Please design the panel that makes up a quarter turn of an indoor helium blimp's hull. We need 48 a year.

Stations run forward from the tail tip, radii from the hull axis. The nose tip is at station 5800, where a cap of 170 mm ball radius goes over the panels. The greatest radius is 691 mm at station 3710. The tail is a 28° cone, 75 mm in radius at station 135, where the closing piece ends; that piece needs at least 20 mm of lap. Fins are taped to the skin from station 150 to 556. Neighbouring panels meet edge to edge under 15 mm tapes.

Four panels together must hold at least 5.7 m³. A welding anvil 110 mm across goes in through the tail. A 2.2 kg gondola hangs from patches on the belly. Every gram costs lift.

The panel has to hold gas, weigh little and curve both ways. A flat-cut panel would have to stretch or wrinkle to do that, so gas-tight polyurethane film, 0.1 mm thick but drawn at 0.25, is warmed, stretched over a quarter pad, cooled there so that it doesn't spring back flat, and trimmed before it comes off. All four panels come off the same pad.

The profile is a chain of tangent arcs, so the skin has no kink that would gather stress. From the nose aft their radii are 170, 1200, 1800, 2200, 16,600 and 1750 mm, and then the 28° cone takes over. The long flat arc amidships holds most of the volume; the whole hull comes to 5.85 m³.

The panel runs right to the nose tip, but stops at station 110 in the tail. That leaves an opening 123 mm across for the anvil and 25 mm of length for the closing piece to lap. Each long edge is trimmed 0.15 mm short of the seam plane, so that neighbours butt without overlapping and the tape grips about 7 mm of each.

The part in build123d (millimetres):

```python
"""Gore."""

import math
from build123d import *

NOSE_X = 5800
SLOPES = (90, 55, 25, 10, 3, -9, -28)
RADII = (170, 1200, 1800, 2200, 16600, 1750)
FILM = 0.25
SEAMS = (0, 90, 180, 270)
SEAM_GAP = 0.15  # each side of a butt seam, under its tape
GORE_X = 110


def sin(angle):
    return math.sin(math.radians(angle))


def cos(angle):
    return math.cos(math.radians(angle))


def skin(slope, off=0):
    """Station and radius where the hull has this slope, off outside its skin."""
    x, r = NOSE_X, 0
    for radius, a, b in zip(RADII, SLOPES, SLOPES[1:]):
        if slope < a:
            b = max(slope, b)
            x, r = x - radius * (sin(a) - sin(b)), r + radius * (cos(b) - cos(a))
    return x + off * sin(slope), r + off * cos(slope) * (slope < 90)


def slope_at(x):
    for radius, a, b in zip(RADII, SLOPES, SLOPES[1:]):
        if x >= skin(b)[0]:
            return math.degrees(math.asin(sin(a) - (skin(a)[0] - x) / radius))
    return SLOPES[-1]


def radius_at(x, off=0):
    slope = slope_at(x)
    x0, r0 = skin(slope, off)
    return r0 - (x - x0) * sin(slope) / cos(slope)


def meridian(off, tail_x):
    """Draws the hull's profile from the nose tip to a station on the tail cone, and gives its two ends."""
    for a, b in zip(SLOPES, SLOPES[1:]):
        ThreePointArc(skin(a, off), skin((a + b) / 2, off), skin(b, off))
    end = (tail_x, radius_at(tail_x, off))
    Line(skin(SLOPES[-1], off), end)
    return skin(SLOPES[0], off), end


def film_section(plane, inner, tail_x):
    with BuildSketch(plane) as section:
        with BuildLine():
            for a, b in zip(meridian(inner, tail_x), meridian(inner + FILM, tail_x)):
                Line(a, b)
        make_face()
    return section.sketch


with BuildPart() as gore:
    revolve(film_section(Plane.XY, -FILM, GORE_X), Axis.X, 360 / len(SEAMS))
    split(bisect_by=Plane.XY.offset(SEAM_GAP))
    split(bisect_by=Plane.ZX.offset(SEAM_GAP))

result = gore.part
```
